The front idler of a rubber track has to slide for belt tension and then stay put. Design the fixed axle it turns on.

All distances run outward from the track plate's outer face. The plate has a lengthwise slot, 14.3 mm wide, with a captive M10 nut behind it. The body wall stands close behind, so no spanner reaches that side. Two 20 × 42 × 12 mm bearings sit in the idler, with inner rings at 8 to 20 mm and 74 to 86 mm. The idler's inner face is at 8 mm. An M6 jack screw, its axis 4.3 mm off the plate, pushes the axle forward by its edge.

In reverse at full torque the belt pulls with about 1,500 N at 48 mm. Salt, snow, -20 °C. Quantity: 120 a year.

With no access from behind, the clamp must work from outside. The axle is therefore hollow, with a 10.5 mm bore for an M10 bolt that runs through to the slot's nut.

The pull tries to tip the axle with 72 N m. A 52 mm flange gives the bolt a 26 mm lever, so about 2.8 kN of clamp keeps the flange flat, which an M10 bolt gives easily. The flange is 7 mm thick, so the jack screw meets a solid rim and the idler still clears it by 1 mm.

A 25 mm step, 1 mm high, touches only the first bearing's inner ring. The seat is 19.98 mm, and it ends at 86.3 mm, 0.3 mm past the second bearing.

At the root of the seat the bending is about 60 N m, or 83 MPa in the hollow section. 304 stainless carries that and needs no coating under the bearings. The part is turned and drilled through, then passivated.

CAD program (CadQuery, mm):

```python
"""Idler axle. Hollow axle; a bolt through it clamps its wide flange on the track plate (z = 0) from outside"""

import cadquery as cq

CLEAR = {3: 3.4, 4: 4.5, 5: 5.5, 6: 6.6, 8: 9, 10: 10.5}
COLLAR = 8
WHEEL_W = 86
DISH = 8
IDLER_AXLE_D = 20
IDLER_FLANGE = 52

AXLE_END = COLLAR + WHEEL_W - DISH + 0.3

result = (
    cq.Workplane("XY")
    .circle(IDLER_FLANGE / 2)
    .extrude(COLLAR - 1)
    .edges("%CIRCLE")
    .chamfer(0.5)
    .faces(">Z")
    .workplane()
    .circle(25 / 2)
    .extrude(1)
    .faces(">Z")
    .workplane()
    .circle((IDLER_AXLE_D - 0.02) / 2)
    .extrude(AXLE_END - COLLAR)
    .faces(">Z")
    .edges()
    .chamfer(0.6)
    .faces(">Z")
    .workplane()
    .hole(CLEAR[10])
    .edges(cq.selectors.RadiusNthSelector(0))
    .chamfer(0.5)
)
```
